On a fixed front-wheel spindle, the hub nut must clamp the wheel bearings and the upright's plate in one stack, and this part closes the gap between them. Measured from the plate's outboard face, the first bearing's inner ring begins 8 mm out. That ring is 28.6 mm across; the outer ring and the hub around it turn. The spindle is 20 mm in diameter here. Its thicker seat fills a 25 mm hole in the plate and stops 0.7 mm short of the plate's face. The wheel loads the joint with up to 163 N m of tilting moment. Road water reaches it. The yearly need is 300.

The two ends have different jobs, so the collar is stepped.

Toward the plate it is 36 mm across. The hole there is 25 mm, so after the edge break a ring about 5 mm wide bears on the plate and supports it against tilting. Toward the bearing a nose of 28 mm touches only the inner ring. The nose is 2 mm long, which keeps the wide part clear of everything that turns.

The whole is 8 mm long, to fill the gap. Because the spindle's seat ends short of the plate's face, the nut's force reaches the plate through the collar. The 20.1 mm bore slides over the spindle, and 0.5 mm chamfers lead it on.

The load is plain compression, so S235 tube serves, turned and zinc plated.

CAD program (FreeCAD, mm):

```python
"""Spindle collar. Through it the hub nut clamps the knuckle's plate against the spindle's head.
z runs outward from the tyre's middle plane: the plate's outboard face is at z = -39, the bearing's inner ring at z = -31."""

import FreeCAD as App
import Part
from FreeCAD import Vector

FRONT_TRACK = 686
UPRIGHT_T = 8
KNUCKLE_Y = 296
HUB_Z = (-31, 21)


def turned(profile):
    """Revolves a half section of (radius, z) points about Z."""
    points = [Vector(r, 0, z) for r, z in profile]
    face = Part.Face(Part.makePolygon(points + points[:1]))
    return face.revolve(Vector(0, 0, 0), Vector(0, 0, 1), 360)


SPINDLE_HEAD = KNUCKLE_Y - FRONT_TRACK / 2

z0, z1, bore = SPINDLE_HEAD + UPRIGHT_T, HUB_Z[0], 10.05

result = turned([(bore + 0.5, z0), (17.5, z0), (18, z0 + 0.5), (18, z1 - 2), (14, z1 - 2), (14, z1), (bore + 0.5, z1), (bore, z1 - 0.5), (bore, z0 + 0.5)])
Part.show(result)
```
